The head of a stair climber's column holds the handlebar and controls, and this piece is its front and top. Measure from the top front edge of the 90 mm wide steel column. Two side plates lean outward, with inner faces 87 mm apart at the column and 157 mm apart 198 mm higher. Between them a 25 mm handlebar runs across, 14 mm behind the front and 184 mm up. An emergency button with a 16 mm barrel goes in the top, 39 mm behind the front. A rear panel starts 57 mm behind the front, 198 mm up, and slopes back 28 mm in 74; it needs two M4 threads, 56.5 mm either side of the middle and 12 mm down the slope. A headrest bracket, 44 × 72 mm, is carried on the front, centred 63 mm up. Hands pull the bar with 250 N. 400 a year.

Front, top and the start of the back can be one folded strip, with the side plates closing it. It is laser-cut from 1.5 mm DC01, a sheet steel that folds and welds well, and its edges taper from 87 to 157 mm to follow the sides.

The front bend has an inside radius of 12.5 mm, exactly the handlebar's, so the tube nests in the corner. It can be welded along the sheet, which spreads the pull over the width of the head.

At the back, a 20 mm lip follows the panel's slope. Two 5.4 mm holes take clinch nuts, since 1.5 mm is too thin to tap for M4. The button's hole is 16.3 mm. The shell is tumbled before welding to take off sharp edges, then painted with the column.

The model, in OpenSCAD:

```openscad
// Head shell. z runs up the column and y to the back; the column's top front edge lies at y = 69, z = 840, its middle at x = 0.

$fn = 96;
eps = 0.01;

SIDES = [1, -1];  // right, left
CLINCH_HOLE_M4 = 5.4;

MEDIUM_FITTING = 16;
FITTING_PLAY = 0.3;
TUBE_W = 90;
TUBE_Y = [69, 119];
TUBE_Z = [170, 840];
HEAD_TOP = 1038;
HEAD_W = 157;
HEAD_T = 1.5;
HEAD_BACK = [[126, HEAD_TOP], [154, 964], [TUBE_Y[1], TUBE_Z[1] + 4]];
HEAD_LIP = 20;
BAR_D = 25;
STOP_BUTTON_Y = 108;
HEAD_FLARE = atan2(HEAD_W / 2 - TUBE_W / 2 + HEAD_T, HEAD_TOP - TUBE_Z[1]);
PANEL_SLOPE = heading(HEAD_BACK[0], HEAD_BACK[1]);
PANEL_SCREWS = [for (s = SIDES) [s * (HEAD_W / 2 - 22), -HEAD_LIP + 8]];

function polar(r, angle, about = [0, 0]) = about + r * [cos(angle), sin(angle)];

function heading(a, b) = atan2(b[1] - a[1], b[0] - a[0]);

// The points of a line that turns left, its corners rounded, moved to its left by shift.
function rounded_path(points, radii, shift = 0) =
    let (
        n = len(points),
        ways = [for (i = [0 : n - 2]) heading(points[i], points[i + 1])],
        steps = $fn / 4
    )
    [
        polar(shift, ways[0] + 90, points[0]),
        for (i = [1 : n - 2])
            let (
                r = radii[i - 1],
                a = ways[i - 1],
                turn = (ways[i] - a + 360) % 360,
                lead = r * tan(turn / 2),
                centre = polar(r, a + 90, polar(-lead, a, points[i]))
            )
            for (k = [0 : steps]) polar(r - shift, a - 90 + turn * k / steps, centre),
        polar(shift, ways[n - 2] + 90, points[n - 1])
    ];

// The strip between two parallels of a rounded line: the section of a bent sheet.
module band(points, radii, first, second) {
    one = rounded_path(points, radii, first);
    other = rounded_path(points, radii, second);
    polygon(concat(one, [for (i = [len(other) - 1 : -1 : 0]) other[i]]));
}

// Plain holes from z = 0 down through depth.
module pierce(points, d, depth) {
    for (p = points)
        translate([p[0], p[1], -depth - eps])
            cylinder(d = d, h = depth + 2 * eps);
}

// A sheet that is bent about x: points are (y, z) on the face to whose left the metal lies, r the radii on that face.
module side_fold(points, t, r, x) {
    translate([x[0], 0, 0])
        rotate([90, 0, 90])
            linear_extrude(x[1] - x[0])
                band(points, r, 0, t);
}

// Half the head's inside width at height z.
function head_half(z) = TUBE_W / 2 - HEAD_T + (z - TUBE_Z[1]) * tan(HEAD_FLARE);

// The head's taper, to which a sheet is trimmed.
module flare() {
    low = TUBE_Z[1] - 40;
    high = HEAD_TOP + 10;
    translate([0, 200, 0])
        rotate([90, 0, 0])
            linear_extrude(200)
                polygon([
                    [-head_half(low), low], [head_half(low), low],
                    [head_half(high), high], [-head_half(high), high]
                ]);
}

// The lip's outer face; its y runs up the slope.
module panel() {
    translate([0, HEAD_BACK[0][0], HEAD_BACK[0][1]])
        rotate([-PANEL_SLOPE, 0, 180])
            children();
}

module shell() {
    difference() {
        intersection() {
            side_fold(
                [polar(HEAD_LIP, PANEL_SLOPE, HEAD_BACK[0]), HEAD_BACK[0],
                 [TUBE_Y[0], HEAD_TOP], [TUBE_Y[0], TUBE_Z[1]]],
                HEAD_T, [2 * HEAD_T, BAR_D / 2 + HEAD_T], [-HEAD_W, HEAD_W]);
            flare();
        }
        translate([0, 0, HEAD_TOP])
            pierce([[0, STOP_BUTTON_Y]], MEDIUM_FITTING + FITTING_PLAY, HEAD_T);
        panel()
            pierce(PANEL_SCREWS, CLINCH_HOLE_M4, HEAD_T);
    }
}

shell();
```
